- Holds a hook slider in a curtain robot and frees it when pressed by a finger.
- Datum: its 1.2 mm pivot pin, along y; x toward the robot's middle, z up.
- Slider: a fork with a slot 4.8 mm wide holds the pin and pushes it up with 31 N. A flat face at x 5.4 ends the inward swing at 5 degrees.
- Racks of ABS: y ±7 to ±8.4, roots x 0.3, tips x 1.3, square faces downward at z 20.9 and every 3 mm above and below. The pull must not open the latch.
- Spring: 4.2 mm diameter at z 17.3, between x 5.4 and -5.4; 5 N latched, 7 N pressed.
- Body skin: x -4.4 to -2.6, with a slot 12.6 wide. The lever goes in from inside and may stand 10 mm outside.
- Indoor use; 120,000 a year.

The pull has to lock the latch, yet the rack's faces are square. The answer lies in the load's line. The teeth meet the rack about 0.8 mm inward of the pin, 17.9 to 20.9 mm above it. That is under 3 degrees, while a friction coefficient of only 0.1 already holds 5.7 degrees.

A strut 4.6 mm wide runs from the head straight down to the pin, so the load goes through it in compression and stays out of the thin tab. Two teeth on each side share the 31 N, about 8 N each.

Acetal suits the pivot and the clicking teeth, and one injection moulding makes tab, strut and teeth together. At 5 degrees the teeth move 1.5 to 1.8 mm and clear the 1 mm rack.

The tab is 12 mm wide to pass the slot, 23 mm high for a finger, and stands 4.7 mm proud of the body's end. A pocket in the head holds the spring on a small spigot.

The slider's designer is asked for a fork 8 mm wide from z -4 to 4, with a slot 4.8 mm wide from z -2.4 upward between cheeks of 1.6 mm. The slider is drawn with a solid block 4.8 mm wide in that place, and the lever's foot and strut run into it over their full 4.6 mm. The lever is drawn to suit the fork: in its slot, foot and strut have at least 0.1 mm free on each side, and the foot 0.8 mm below. Neither part is to be made until the slider has the fork.

The part in CadQuery (millimetres):

```python
"""Release lever. The tab. Its foot reaches into the slider's fork and turns there; two teeth on each side of its head catch the racks.

Drawn where it stands in the robot, whose middle is x = 0 and whose underside is z = 0; the brief's datum, the pin, lies at x -35.6, z 39.6.
"""

import math
import cadquery as cq

WIDTH = 80
WALL = 1.8
DRAFT = 0.6  # degrees
PLAY = 0.2  # between moulded pieces that slide
PITCH = 3
TOOTH_H = 1
TOOTH_LAND = 0.5
RACK_X = -35.3
WEB_X = -30.2
NOSE_W = 8
NOSE_WALL = 1.6
KNUCKLE_X, KNUCKLE_Z, KNUCKLE_R = -41.6, 40, 1.6
PIVOT_X, PIVOT_Z, PIVOT_R = -35.6, 39.6, 1.5  # under the teeth: their load acts within 3 degrees of it, so that friction locks the lever under any pull
STRUT_X = -36.1  # outer face of the strut that takes that load from the teeth to the pin
PIN_D = 1.2
TAB_W, TAB_X, TAB_T = 12, -44.7, 1.8
TAB_LOW, TAB_TOP, HEAD_LOW = 37.4, 60.6, 53.2
TAB_CURVE, TAB_CORNER, TAB_EDGE = 10, 2.5, 0.5
HEAD_WALL, HEAD_SIDE, SHOULDER_H = 1.3, 1.8, 1.5
SWING = 5  # degrees
PAWL_Z, PAWL_Y = 60.5, 8.4  # upper face of the upper pawl tooth
PAWL_SEAT_X, PAWL_SPRING_Z = -41, (HEAD_LOW + TAB_TOP) / 2
SPIGOT_D, SPIGOT_L = 2.7, 2.5


def outward(x):
    """The plane at x that looks to -X; its coordinates are -y and z."""
    return cq.Plane(origin=(x, 0, 0), xDir=(0, -1, 0), normal=(-1, 0, 0))


HEAD_X = PIVOT_X + (WEB_X - PIVOT_X - (TAB_TOP - PIVOT_Z) * math.sin(math.radians(SWING))) / math.cos(math.radians(SWING))  # meets the slider when pressed


def lever_pockets():
    """The room of the pawl spring in the lever's head."""
    wide = TAB_W - 2 * HEAD_SIDE
    pockets = (
        cq.Workplane(outward(WEB_X))
        .center(0, PAWL_SPRING_Z)
        .rect(wide, TAB_TOP - HEAD_LOW - 2 * HEAD_WALL + PLAY)
        .extrude(WEB_X - PAWL_SEAT_X, taper=DRAFT)
    )
    above = (  # open above, where the head dips past the spring
        cq.Workplane(outward(WEB_X))
        .center(0, TAB_TOP)
        .rect(wide, 4 * HEAD_WALL)
        .extrude(WEB_X + WIDTH / 2 - WALL, taper=DRAFT)
    )
    spigot = cq.Solid.makeCone(
        SPIGOT_D / 2, SPIGOT_D / 2 - 0.3, SPIGOT_L,
        pnt=cq.Vector(PAWL_SEAT_X, 0, PAWL_SPRING_Z), dir=cq.Vector(1, 0, 0),
    )
    return pockets.union(above).cut(cq.Workplane(obj=spigot))


inside, tip, spine = TAB_X + TAB_T, RACK_X + 0.02, RACK_X + TOOTH_H + PLAY
teeth = [p for z in (PAWL_Z - 0.02, PAWL_Z - 0.02 - PITCH) for p in ((spine, z), (tip, z), (tip, z - TOOTH_LAND), (spine, z - PITCH + 0.4))]
pawl = (
    cq.Workplane("XZ")
    .polyline([*teeth, (HEAD_X, teeth[-1][1]), (HEAD_X, teeth[0][1])])
    .close()
    .extrude(PAWL_Y, both=True)
)

# rounded corner between the tab's curve and its top
curve_x = TAB_X + TAB_CURVE
corner_rise = TAB_TOP - TAB_CORNER - HEAD_LOW
corner_run = math.sqrt((TAB_CURVE - TAB_CORNER) ** 2 - corner_rise**2)
reach = TAB_CURVE / (TAB_CURVE - TAB_CORNER)

lever = (
    cq.Workplane("XZ")
    .moveTo(HEAD_X, TAB_TOP)
    .lineTo(HEAD_X, HEAD_LOW)
    .lineTo(inside + 0.8, HEAD_LOW)
    .tangentArcPoint((inside, HEAD_LOW - 0.8), relative=False)
    .lineTo(inside, KNUCKLE_Z + KNUCKLE_R)
    .lineTo(KNUCKLE_X, KNUCKLE_Z + KNUCKLE_R)
    .tangentArcPoint((KNUCKLE_X, KNUCKLE_Z - KNUCKLE_R), relative=False)
    .lineTo(inside, KNUCKLE_Z - KNUCKLE_R)
    .lineTo(inside, TAB_LOW)
    .lineTo(TAB_X + 0.7, TAB_LOW)
    .tangentArcPoint((TAB_X, TAB_LOW + 0.7), relative=False)
    .lineTo(TAB_X, HEAD_LOW)
    .tangentArcPoint((curve_x - corner_run * reach, HEAD_LOW + corner_rise * reach), relative=False)
    .tangentArcPoint((curve_x - corner_run, TAB_TOP), relative=False)
    .close()
    .extrude(TAB_W / 2, taper=DRAFT)
    .faces("<Y")
    .edges()
    .filter(lambda e: e.Center().x < inside - PLAY or e.Center().z > TAB_TOP - TAB_CORNER)
    .fillet(TAB_EDGE)
    .mirror("XZ", union=True)
    .union(pawl)
)

shoulder = (  # shoulder under the head
    cq.Workplane("XZ")
    .center((STRUT_X + HEAD_X) / 2, HEAD_LOW)
    .rect(HEAD_X - STRUT_X, 2 * SHOULDER_H)
    .extrude(TAB_W / 2 - PLAY, both=True)
)

# foot and strut
foot_y = NOSE_W / 2 - NOSE_WALL - PLAY / 2
foot = (
    cq.Workplane("XZ")
    .polyline([
        (KNUCKLE_X, KNUCKLE_Z - PIVOT_R + PLAY),
        (PIVOT_X, PIVOT_Z - PIVOT_R),
        (PIVOT_X + PIVOT_R, PIVOT_Z),
        (HEAD_X - PLAY, HEAD_LOW),
        (STRUT_X + PLAY, HEAD_LOW),
        (PIVOT_X - PIVOT_R + PLAY, PIVOT_Z + PIVOT_R),
        (KNUCKLE_X, KNUCKLE_Z + PIVOT_R - PLAY),
    ])
    .close()
    .extrude(foot_y, both=True)
)
eye = cq.Workplane("XZ").center(PIVOT_X, PIVOT_Z).circle(PIVOT_R + 0.1).extrude(foot_y, both=True)
pin = cq.Workplane("XZ").center(PIVOT_X, PIVOT_Z).circle(PIN_D / 2 + 0.1).extrude(NOSE_W / 2, both=True)

result = lever.union(shoulder).union(foot.union(eye)).cut(lever_pockets()).cut(pin)
```
